The magnets of an eight-pole motor sit on a core of stacked steel sheets, which passes their torque to the shaft. This is one sheet.

- 170 sheets make a core 85 mm long: 1,020,000 a year.
- Shaft: 30.05 mm across, with one keyway 5.97 mm wide whose floor is 13.1 mm from the axis. The core is pressed on.
- Magnets: inner radius 33.5 mm, each spanning 38° of its 45° pole, glued to the core. They must be placed evenly, and must not slide round if the glue lets go.
- Peak torque 25 N m, speed 2500 rpm.
- The sheet has to carry the magnets' flux from pole to pole.

A million sheets a year call for a progressive die, and 85 mm over 170 sheets sets the thickness at 0.5 mm. M400-50A is a standard magnetic grade in that gauge.

The outside is 67 mm, to fit the magnets' inner radius. Between neighbouring magnets 7° stay free, 4.1 mm at that radius. Eight keys, 3.6 mm wide and 1 mm high, stand in these gaps with 0.25 mm on each side. They space the tiles during gluing and block them afterwards.

The bore is 30 mm, 0.05 mm under the shaft. A tab 5.9 mm wide and 1.7 mm high enters the keyway. If the press fit gave nothing, each tab would carry 25,000 / (170 x 14.2) = 10 N on a flank about 1 mm high, or 20 MPa. Corners of tab and keys are rounded 0.4 mm. Four 5 mm holes lie on a 46 mm circle.

The part in build123d (millimetres):

```python
"""Rotor lamination."""

from build123d import *

CORE_TAB_W = 5.9
CORE_TAB_H = 1.7
CORE_BORE = 30
LAMINATION = 0.5
POLES = 8
CORE_D = 67
POLE_KEY_W, POLE_KEY_H, CORE_HOLE, CORE_HOLE_PCD = 3.6, 1, 5, 46
CUT = Mode.SUBTRACT

with BuildPart() as lamination:
    with BuildSketch():
        Circle(CORE_D / 2)
        with PolarLocations(CORE_D / 2, POLES, 180 / POLES):
            RectangleRounded(2 * POLE_KEY_H, POLE_KEY_W, 0.4)  # keys between the magnets
        Circle(CORE_BORE / 2, mode=CUT)
        with Locations((0, CORE_BORE / 2)):
            RectangleRounded(CORE_TAB_W, 2 * CORE_TAB_H, 0.4)  # keys it to the shaft
        with PolarLocations(CORE_HOLE_PCD / 2, 4):
            Circle(CORE_HOLE / 2, mode=CUT)
    extrude(amount=LAMINATION)

result = lamination.part
```
